- Brings one phase of a 200 V supply from the cable's plug to the winding's circuit board, inside the motor.
- Datum: the contact's centre line, at the height of the frame's outer flat; u toward the rear, v up.
- Plug: grips a flat contact 2.4 mm wide and 0.4 mm thick, tip at v 6.4.
- Plastic is moulded round it from v 2.4 down to -3. Below v 0 it passes through a window in the earthed metal frame, u 0.6 to 5.6, where the plastic fills u 0.7 to 3.6.
- Board: upright, from u 3.6 to 4.6, with a plated 1 mm hole at v -4.84. Its rear face is open for soldering.
- Current: 1.5 A continuous, 5.6 A at peak.
- After soldering, everything inside is potted.
- One a motor, 30,000 a year.

A wire between contact and board would add a joint. Plug, window and board hole all lie in one plane, so a single flat blank of 0.4 mm brass reaches from one to the other without a bend. It is gilt for the plug.

The contact is 2.4 mm wide with a chamfered tip. Between v 0.9 and 2.0 it widens into a barb that the plastic grips, and the rear side of that barb runs on into a leg 1.2 mm wide. The leg goes down at u 1.6 to 2.8, near the middle of the plastic, with 0.9 mm in front of it and 0.8 mm behind.

At v -4.84 the leg turns rearward as a pin, 0.7 mm wide. Its diagonal is 0.81 mm, so it enters the 1 mm hole with room for solder. It ends at u 4.9, 0.3 mm past the board, and its tip is chamfered to find the hole. The pin is the smallest section: 0.7 × 0.4 = 0.28 mm², or 5.4 A/mm² at 1.5 A.

The model, in CadQuery:

```python
"""Phase blade U."""

from math import sqrt
import cadquery as cq

SIZE = 60
AXIS_Z = SIZE / 2
LEAD_IN = 0.3
SHEETS, SHEET_T = 70, 0.35
STACK, STACK_AT = SHEETS * SHEET_T, 12.8
STACK_END = STACK_AT + STACK
OUTER_CHEEK = (25.3, 3, 2.2, 4)
RING_AT = STACK_END + OUTER_CHEEK[3]
RING_T = 1
PHASE_R = 25.3
POWER_XY = (7.2, 36.7)
ROWS = (-5, 1)
BLADE_PITCH, BLADE_T, BLADE_W, BLADE_TOP = 3, 0.4, 2.4, 6.4
BARB_W, BARB = 3.2, (0.9, 2)
LEG_W, SOLDER_PIN_W, SOLDER_PIN_OUT = 1.2, 0.7, 0.3  # each phase blade runs on into the connection board
BLADE_POINTS = [((k - 1.5) * BLADE_PITCH, y) for y in ROWS for k in range(4)]  # four spares, U, V, W, earth
PHASE_POINTS = [(-POWER_XY[0] - x, sqrt(PHASE_R ** 2 - (POWER_XY[0] + x) ** 2)) for x, y in BLADE_POINTS[4:7]]


def blade_corners(phase=None):
    """Across, up: the barb that the plastic grips and the blade with its lead-in. A phase's barb runs on into a leg and a solder pin."""
    barb = [(BARB_W / 2, BARB[0]), (BARB_W / 2, BARB[1])]
    side = [(BLADE_W / 2, BARB[1]), (BLADE_W / 2, BLADE_TOP - 0.5), (BLADE_W / 2 - LEAD_IN, BLADE_TOP)]
    front = [(-u, v) for u, v in reversed(barb + side)]
    if phase is None:
        return barb + side + front
    leg, tip, c = BARB_W / 2 + LEG_W, RING_AT + RING_T + SOLDER_PIN_OUT - POWER_XY[1] - ROWS[1], LEAD_IN / 2
    low, high = (AXIS_Z + PHASE_POINTS[phase][1] - SIZE + s * SOLDER_PIN_W / 2 for s in (-1, 1))
    pin = [(leg, low), (tip - 2 * c, low), (tip, low + c), (tip, high - c), (tip - 2 * c, high), (leg + LEAD_IN, high), (leg, high + LEAD_IN)]
    return [barb[0], (BARB_W / 2, low + LEG_W), *pin, (leg, BARB[1]), *side, *front]


phase = 0

result = cq.Workplane("XY").polyline(blade_corners(phase)).close().extrude(BLADE_T)
```
